The rear of a spray gun's cylinder needs a cover that also stops the piston and carries two adjusting screws.

Datum: the cylinder's end face; rearward is positive.
- Cylinder bore 30 mm. The piston's rear face rests at −6 mm and must stop after 3 mm.
- A ring nut screwed on outside clamps the cover. Its lip is 2 mm thick, bored 40.3 mm, and lies from 4 to 6 mm; inside it has an M45 × 1 thread, about 43.9 mm across the crests.
- Two adjusting screws, M10 × 0.75, 8 mm either side of the axis. Each has a lock nut that tightens on the cover's outer face with a spanner, clear of the ring nut.
- A pin 2.5 mm thick stands 2.5 mm out of the end face, 18.5 mm above the axis, to fix the angle.
- Piston force: up to 545 N at 8 bar.
- The space behind the piston must breathe.
- Up to 80 °C; 400 a year.

Turned from 6061-T6 bar and drilled on the mill, the cap needs no more strength than that: 545 N shears its 4 mm flange at 40 mm diameter with about 1 MPa.

A spigot of 29.9 mm enters the bore by 3 mm. It centres the cap, and its end stops the piston after exactly 3 mm, bearing all round the piston's rim. The flange is 43.5 mm across, so the ring nut's lip overlaps it by 1.6 mm a side.

The outer barrel runs to 8.5 mm, which is 2.5 mm beyond the ring nut, so a spanner on the lock nuts stays clear of it. With the spigot this gives each adjusting screw 11.5 mm of thread, tapped straight through.

A 2 mm hole, 9 mm above the axis and between the threads, lets the space behind the piston breathe. A blind 2.7 mm hole takes the pin. Nickel plating protects the surface.

CAD program (CadQuery, mm):

```python
"""Cap."""

from math import radians, tan
import cadquery as cq

M10 = 10  # x 0.75
LEAD_IN = 0.4
POINT = 140  # of the drills
BREAK = 0.3  # chamfer on small turned edges
PLAY = 0.1


def barrel(d, z0, z1, low=BREAK, high=BREAK):
    """Outline of a round with a chamfer at each end."""
    points = [(d / 2 - low, z0), (d / 2, z0 + low), (d / 2, z1 - high), (d / 2 - high, z1)]
    return list(dict.fromkeys(points))


NEEDLES_X = (-8, 8)
REAR = 101
NEEDLE_TIP, NEEDLE_SETTING = -23, 112  # from the tip to the needle nut
NUT_FACE = NEEDLE_TIP + NEEDLE_SETTING
LIFT = 3
PIN_D = 2.5
CAP_PIN_R = 18.5
CAP_PIN_PROUD = 2.5
FLANGE_D, FLANGE_L, BARREL_D = 43.5, 4, 40  # of the cap
CYLINDER_D = 30
PISTON_L = 20
PISTON_WEB = (8, 14)
PISTON_FRONT = NUT_FACE - PISTON_WEB[1]
PIN_HOLE = PIN_D + 2 * PLAY
CAP_L, SPIGOT_L = 8.5, REAR - PISTON_FRONT - PISTON_L - LIFT  # the spigot stops the piston all round
CAP = [
    (0, -SPIGOT_L),
    *barrel(CYLINDER_D - PLAY, -SPIGOT_L, 0, high=0),
    *barrel(FLANGE_D, 0, FLANGE_L),
    *barrel(BARREL_D, FLANGE_L, CAP_L, 0, 0.5),
    (0, CAP_L),
]
VENT_R = 9  # the room behind the piston breathes here
VENT_D = 2

cap = cq.Workplane("XZ").polyline(CAP).close().revolve(360, (0, 0), (0, 1))

# threaded holes for the adjusting screws
cap = (
    cap.copyWorkplane(cq.Workplane("XY", origin=(0, 0, CAP_L)))
    .pushPoints([(x, 0) for x in NEEDLES_X])
    .cskHole(M10, M10 + LEAD_IN, 90)
)

# vent
cap = (
    cap.copyWorkplane(cq.Workplane("XY", origin=(0, 0, CAP_L)))
    .pushPoints([(0, VENT_R)])
    .hole(VENT_D)
)

# blind hole for the pin, with the drill's point
pin_depth = CAP_PIN_PROUD + 0.3
pin_tip = PIN_HOLE / 2 / tan(radians(POINT / 2))
pin_drill = (
    cq.Workplane("YZ", origin=(0, CAP_PIN_R, 0))
    .polyline([(0, -0.5), (PIN_HOLE / 2, -0.5), (PIN_HOLE / 2, pin_depth), (0, pin_depth + pin_tip)])
    .close()
    .revolve(360, (0, 0), (0, 1))
)
cap = cap.cut(pin_drill)

result = cap
```
